- Purpose: clamp the rim of a rubber boot to a ball joint's steel housing, all the way round, for the life of the joint.
- Seat: a groove in the rubber, moulded 47.8 mm across at its floor and 3.2 mm wide, with 1.9 mm of rubber under it. The rim beside it is 51.5 mm across. The rim's bore is moulded 44 mm across and stretched onto a 45 mm groove in the steel.
- Fitting: it comes over the boot's 53 mm dome, which gives way, and over a 48.5 mm steel bead covered by 1.5 mm of rubber. It must not take a set.
- Once fitted, it must be too small to slide back over the bare bead.
- Exposed to water, salt and stones, -40 to 80 °C.
- 100,000 a year.

A clamp that opens, closes by itself and needs no tightening is a spring, so this is a coil of 1.5 mm spring steel wire. One turn would leave a gap in the pressure. Two flat turns side by side fill the 3.2 mm groove, and the wire crosses from one to the other over 65°, so there is wire over the rubber everywhere.

The fitted bore is drawn as 47.5 mm. That sinks 0.15 mm a side into a groove 47.8 mm across on the steel, and is 1 mm less than the bead. The outside, 50.5 mm, stays below the rim's edge.

To pass the covered bead the bore opens to about 51.5 mm, which adds 206,000 × 0.75 × (1/24.5 - 1/26.5) = 480 MPa of bending to an estimated 880 when fitted. That it takes no set is to be tested. The wire is coiled tighter than it sits, so that it keeps pressing, then stress relieved and painted against salt.

A groove moulded 47.8 mm across is too large for this. Stretched onto the steel, its floor grows to about 48.7 mm, so the wire would have to sink 0.6 mm a side, a third of the rubber. At 880 MPa each turn presses with 880 × 0.331 / 24.5² = 0.49 N per mm, or about 0.3 MPa, which sinks it only some 0.15 mm in rubber of 4 MPa stiffness. The bore would stay near 48.4 mm, hardly less than the bead. So the boot's designer is asked to mould the groove 46.9 mm across, which stretches to 47.8, and the ring is drawn to suit. In the 1.4 mm of rubber then under it the wire sinks 0.33 / 4 × 1.4 = 0.12 mm, so the bore settles near 47.6 mm, 0.9 mm less than the bead.

The part in CadQuery (millimetres):

```python
"""Large ring. Two flat turns side by side, as on a key ring: between the two ends the wire crosses from one to the other."""

import cadquery as cq

LARGE_GROOVE_D = 47.8  # the boot's groove as stretched onto the steel; it is to be moulded 46.9
RING_WIRE = 1.5
LARGE_STEP = 1.6
LARGE_CROSSING = 65
RING_BITE = 0.15  # the wire is meant to sink so far into the rubber
LARGE_RING_R = (LARGE_GROOVE_D + RING_WIRE) / 2 - RING_BITE

turns = (
    cq.Workplane("XZ")
    .pushPoints([(LARGE_RING_R, 0), (LARGE_RING_R, LARGE_STEP)])
    .circle(RING_WIRE / 2)
    .revolve(360 - LARGE_CROSSING, (0, 0, 0), (0, -1, 0))
)

helix = cq.Wire.makeHelix(LARGE_STEP * 360 / LARGE_CROSSING, LARGE_STEP, LARGE_RING_R)
crossing = (
    cq.Workplane("XZ")
    .moveTo(LARGE_RING_R, 0)
    .circle(RING_WIRE / 2)
    .sweep(cq.Workplane(obj=helix), isFrenet=True)
)

result = turns.union(crossing)
```
